Two joints of a robot arm, yaw and elbow, are turned by the same worm stage. The arm must stay up when the power fails. Design the worm; lengths are from the wheel's middle plane, along the worm's axis.

- Wheel: bought, aluminium bronze, 40 teeth, module 1.25, for one right-handed start at 4.5°. The axes are 33.1 mm apart.
- Bearings: two angular contact bearings 10 × 22 × 6 mm, from 27 to 33 on either side. Their bore in the case is 22 mm, and the worm has to go in through it, past the wheel.
- Motor: a 6 mm shaft reaches in from one end to 18 mm from the middle. A 2.5 mm pin, 8 mm long, crosses it at 31 mm. The motor must pull off without opening the gearbox.
- Load: 1.9 N m in and 31.5 N m at the wheel, at peak.
- Grease lubrication. Four a year.

The wheel's 31.5 N m acts at a radius of 25.1 mm, so the worm takes 1,256 N of thrust while its thread slides under load. I turn it from 42CrMo4, thread and journals in one piece.

The wheel fixes the thread: tip diameter 18.4 mm, lead 3.94 mm. That tip passes through the 22 mm bearing bore, so the worm can be screwed in past its wheel. The thread is 24 mm long and tapers over 3 mm at each end, down to a 12.5 mm neck. The neck is just under the root diameter, so the tool runs out into free air.

The neck also forms the shoulders that pass the thrust to the bearings. The journals are 10.01 mm, for a light press.

At the motor's end a 6.02 mm bore, 17 mm deep, takes the shaft. A slot 2.6 wide and 4 deep takes the pin, so the motor simply pulls out.

The part in build123d (millimetres):

```python
"""Worm."""

import math
from collections import namedtuple
from build123d import *

BEARINGS = {"6004": (20, 42, 12), "6005": (25, 47, 12), "6803": (17, 26, 5), "6804": (20, 32, 7), "6810": (50, 65, 7),
            "6901": (12, 24, 6), "7001": (12, 28, 8), "7900": (10, 22, 6)}  # ISO 15: bore, outside, width
H7 = 0.02  # by which a reamed or bored hole is over size where a standard shaft, pin or pilot slides in
K5 = 0.01  # by which a journal is over size where a bearing is pressed on
CROSS_PIN_D = 2.5
Stage = namedtuple("Stage", "module teeth helix centres face hub_d hub_l shaft keys bearing neck thread_l taper case_x depth thick bore cap_h cap_screws screws")
JOINT = Stage(module=1.25, teeth=40, helix=4.5, centres=33.1, face=12, hub_d=30, hub_l=20, shaft=17, keys=1, bearing="7900", neck=12.5, thread_l=24, taper=3,
              case_x=34, depth=51, thick=26, bore=56, cap_h=35, cap_screws=(14, 9.5), screws=[(-23, 22.5), (23, 22.5), (-31, -8), (31, -8)])
PRESSURE = 20
WORM_SHIM = 1
COUPLING_SLOT = (CROSS_PIN_D + 0.1, 4)
MOTOR_SHAFT_D = 6


def on_face(points, z, down=False):
    """Places on a face at height z, looking up or down."""
    return [Location((x, y, z), (180 if down else 0, 0, 0)) for x, y in points]


TOP = (Align.CENTER, Align.CENTER, Align.MAX)


def bores(places, diameter, depth):
    with Locations(*places):
        Cylinder(diameter / 2, depth, align=TOP, mode=Mode.SUBTRACT)


def turned(*corners):
    """Half the section of a round piece, from (diameter, z) corners; a third number chamfers that corner."""
    with BuildSketch(Plane.XZ) as section:
        Polygon(*[(c[0] / 2, c[1]) for c in corners], align=None)
        for d, z, size in (c for c in corners if len(c) == 3):
            chamfer(section.vertices().sort_by_distance((d / 2, z, 0))[0], size)
    return section.sketch


def worm_sizes(module, helix):
    """Tip diameter, root diameter, lead, and the groove's width at its root. The backlash is cut in the wheel."""
    pitch_d, lead = module / math.sin(math.radians(helix)), math.pi * module / math.cos(math.radians(helix))
    return pitch_d + 2 * module, pitch_d - 2.4 * module, lead, lead / 2 - 2.4 * module * math.tan(math.radians(PRESSURE))


def cut_worm_thread(module, helix, length):
    """A right-handed single start, with a groove on +X at z = 0."""
    tip, root, lead, width = worm_sizes(module, helix)
    mouth = width + (tip + 0.2 - root) * math.tan(math.radians(PRESSURE))
    with BuildSketch(Plane.XZ) as groove:
        Polygon((root / 2, -width / 2), (tip / 2 + 0.1, -mouth / 2), (tip / 2 + 0.1, mouth / 2), (root / 2, width / 2), align=None)
    one_turn = Solid.sweep(groove.sketch.face(), Edge.make_helix(lead, lead, root / 2), is_frenet=True)
    turns = math.ceil(length / 2 / lead + 0.5)
    for k in range(-turns, turns):
        add(one_turn.moved(Pos(0, 0, k * lead)), mode=Mode.SUBTRACT)


def worm_crest(stage):
    """The (diameter, z) corners of the thread's blank."""
    tip, half = worm_sizes(stage.module, stage.helix)[0], stage.thread_l / 2
    return [(stage.neck, -half), (tip, stage.taper - half), (tip, half - stage.taper), (stage.neck, half)]


def worm_blank(stage, *drive_end):
    """drive_end: its corners beyond the journal at +Z."""
    bore, _, width = BEARINGS[stage.bearing]
    journal, end = bore + K5, stage.case_x - WORM_SHIM
    return turned((0, -end), (journal, -end, 0.3), (journal, width - end), (stage.neck, width - end), *worm_crest(stage),
                  (stage.neck, end - width), (journal, end - width), (journal, end, 0.3), *drive_end)


end = JOINT.case_x - WORM_SHIM
with BuildPart() as worm:
    revolve(worm_blank(JOINT, (0, end)))
    cut_worm_thread(JOINT.module, JOINT.helix, JOINT.thread_l)
    bores(on_face([(0, 0)], end), MOTOR_SHAFT_D + H7, 17)
    with Locations((0, 0, end)):
        Box(JOINT.neck, *COUPLING_SLOT, align=TOP, mode=Mode.SUBTRACT)

result = worm.part
```
